- Carries the two upright root hinges on which an exoskeleton's arm chains swing.
- Datum: x from the centre plane, y rearward from the yoke plate's rear face, z up from the lower jaw of the hinge forks.
- Yoke plate: passes four M5 screws at x ±14, z 7.5 and 21.5.
- Hinge pins: 10 mm, upright, at x ±24, y 22, each held still in this part.
- Forks: jaws 29.0 apart. A thrust washer, 18 across and 1 thick, goes at each jaw with 0.2 play.
- Each fork's two webs stand 11 from its pin. They must come to rest on this part after 15° of backward and 45° of forward swing.
- A cover post is held from behind by one M4 screw at x 0, z 14.5.
- Load: 48 N m of bending at either hinge; 72 N m in all with both arms ahead.
- Indoors, dusty. 300 a year.

Both hinges must stay parallel under 48 N m each, so one block holds both eyes. I mill it from 7075; at 300 a year a forging die wouldn't pay.

The block is 27.6 mm high. Each washer sits in a recess 0.55 deep on a 0.05 glue line and stands 0.5 proud. With 0.2 play at both ends that fills the 29.0 gap.

Flats beside each eye are turned 15° and 45°, so the fork's webs land on faces and not on edges. An M4 set screw enters through the 45° flat and locks the pin.

With both arms ahead the head pivots on its top edge. The lower pair of M5 screws, helped a little by the upper one, then takes 72 N m / (2 × 0.023 m) = 1.6 kN each, which 9 mm of M5 thread holds. A 17 × 19 window through the middle removes metal between the screw columns.

The model, in build123d:

```python
"""Yoke head. Here y runs forward, toward the wearer: the yoke plate's rear face is at y = 72, and the forks' lower jaw at z = 455.5."""

import functools
import math
from build123d import *

ROOT_RANGE = (-15, 45)
FRAME_Y = 72
HEAD_SCREWS = [(x, z) for x in (14, -14) for z in (463, 477)]
POST_SCREW_Z = 470
LINK_Z = 474
ROOT_AT = (24, 50)
BLOCK_X = (-8, 24)
ROOT_GAP = (-18.5, 10.5)
ROOT_WEB = 11
ROOT_LIP = 7
PIN_D = 10
EYE_R = 10.5
WASHER, WASHER_SUNK, BOND = (10.2, 18, 1), 0.55, 0.05  # the thrust washers are bonded in recesses of the eyes, with that glue line
WASHER_PROUD = WASHER[2] + BOND - WASHER_SUNK
END_PLAY = 0.2
PITCH = {2: 0.4, 2.5: 0.45, 3: 0.5, 4: 0.7, 5: 0.8, 6: 1}
LEAD_IN = 0.4


def polar(r, angle, about=(0, 0)):
    return about[0] + r * math.cos(math.radians(angle)), about[1] + r * math.sin(math.radians(angle))


def mirrored(half):
    """A whole outline from its right half."""
    return [*half, *[(-x, y) for x, y in half[::-1]]]


def level(z, up=1):
    """The plane at z that looks up or down; x and y are the piece's own when it looks up."""
    return Plane((0, 0, z), x_dir=(1, 0, 0), z_dir=(0, 0, up))


def upright(y):
    """The plane at y with x and z as its axes; it looks toward -y."""
    return Plane.XZ.offset(-y)


def forward(y):
    """The plane at y that looks at the wearer; its axes are -x and z."""
    return Plane((0, y, 0), x_dir=(-1, 0, 0), z_dir=(0, 1, 0))


def turned(profile):
    """The solid of revolution of (radius, z) corners."""
    return Solid.revolve(Face(Wire.make_polygon([(r, 0, z) for r, z in profile])), 360, Axis.Z)


def sink(plane, spots, profile, flip=False):
    """Holes of (diameter, depth) steps into the face on plane. flip: the spots are the piece's x and y, and the face looks down."""
    tool = turned([(0, 0), *[(d / 2, -depth) for d, depth in profile], *([(0, -profile[-1][1])] if profile[-1][0] else [])])
    add([plane.location * Pos(x, -y if flip else y) * tool for x, y in spots], mode=Mode.SUBTRACT)


def point(d):
    """Height of a 140 degree drill point."""
    return d / 2 / math.tan(math.radians(70))


def plain(d, depth):
    return [(d, 0), (d, depth)]


def tapped(d, depth):
    core, end = d - PITCH[d], depth + 2.5 * PITCH[d]
    return [*plain(d, depth), (core, depth), (core, end), (0, end + point(core))]


def wrapped(*circles):
    """The outline of a band round circles (x, y, radius), listed anticlockwise; a radius of 0 is a corner, and a negative one lies outside."""
    normals = []
    for (x0, y0, r0), (x1, y1, r1) in zip(circles, circles[1:] + circles[:1]):
        normals.append(math.degrees(math.atan2(y1 - y0, x1 - x0) - math.acos((r0 - r1) / math.hypot(x1 - x0, y1 - y0))))
    edges = []
    for k, (x, y, r) in enumerate(circles):
        turn, after = (normals[k] - normals[k - 1]) % (360 if r >= 0 else -360), circles[(k + 1) % len(circles)]
        if r:
            edges.append(Edge.make_three_point_arc(*[polar(r, normals[k - 1] + turn * f, (x, y)) for f in (0, 0.5, 1)]))
        edges.append(Edge.make_line(polar(r, normals[k], (x, y)), polar(after[2], normals[k], after[:2])))
    return Face(Wire(edges))


def swung(spot, angle, about=(0, 0)):
    """A point of a link after the link has turned by angle about a hinge."""
    turned_spot = Vector(*spot).rotate(Axis.Z, angle)
    return about[0] + turned_spot.X, about[1] + turned_spot.Y


HEAD_Z = (LINK_Z + ROOT_GAP[0] + WASHER_PROUD + END_PLAY, LINK_Z + ROOT_GAP[1] - WASHER_PROUD - END_PLAY)
BACK_STOP = [swung((x, -ROOT_WEB), ROOT_RANGE[0], ROOT_AT) for x in (BLOCK_X[0] - 1, -1.5)]
FRONT_STOP = [swung((ROOT_WEB, y), ROOT_RANGE[1], ROOT_AT) for y in (0, ROOT_LIP + 3)]
HEAD_REAR = BACK_STOP[0][1]


def eye_screw_plane(side):
    """The face of the yoke head where a pin's set screw goes in."""
    out = Vector(side * math.cos(math.radians(ROOT_RANGE[1])), math.sin(math.radians(ROOT_RANGE[1])))
    return Plane(Vector(side * ROOT_AT[0], ROOT_AT[1], sum(HEAD_Z) / 2) + out * ROOT_WEB, x_dir=(0, 0, 1), z_dir=out)


def eye_bore(plane, spots, high):
    """A pin's bore through an eye, with a recess for a thrust washer at each end."""
    nest, deep, mouth = WASHER[1] + 0.1, WASHER_SUNK, PIN_D + 2 * LEAD_IN
    half = [(nest, 0), (nest, deep), (mouth, deep), (PIN_D, deep + LEAD_IN)]
    sink(plane, spots, [*half, *[(d, high - depth) for d, depth in half[::-1]]])


@functools.cache
def make_yoke_head():
    """The eyes of both root hinges."""
    high, neck = HEAD_Z[1] - HEAD_Z[0], FRONT_STOP[1]
    eye = wrapped((*BACK_STOP[1], 0), (*ROOT_AT, EYE_R), (*FRONT_STOP[0], 0))
    with BuildPart() as head:
        with BuildSketch(level(HEAD_Z[0])) as plan:
            Polygon(*mirrored([*BACK_STOP, *FRONT_STOP, (neck[0], FRAME_Y)]), align=None)
            fillet(plan.vertices().filter_by(lambda v: min(abs(v.Y - HEAD_REAR), abs(v.Y - neck[1])) < 0.01), 4.2)
            add([eye, eye.mirror(Plane.YZ)])
            with Locations((0, 58.5)):  # lightening
                RectangleRounded(17, 19, 4.2, mode=Mode.SUBTRACT)
        extrude(amount=high)
        eye_bore(level(HEAD_Z[1]), [ROOT_AT, (-ROOT_AT[0], ROOT_AT[1])], high)
        sink(forward(FRAME_Y), HEAD_SCREWS, tapped(5, 10))
        sink(upright(HEAD_REAR), [(0, POST_SCREW_Z)], plain(4, 12))  # M4
        for side in (1, -1):
            sink(eye_screw_plane(side), [(0, 0)], plain(4, ROOT_WEB))  # M4
    return head.part


result = make_yoke_head()
```
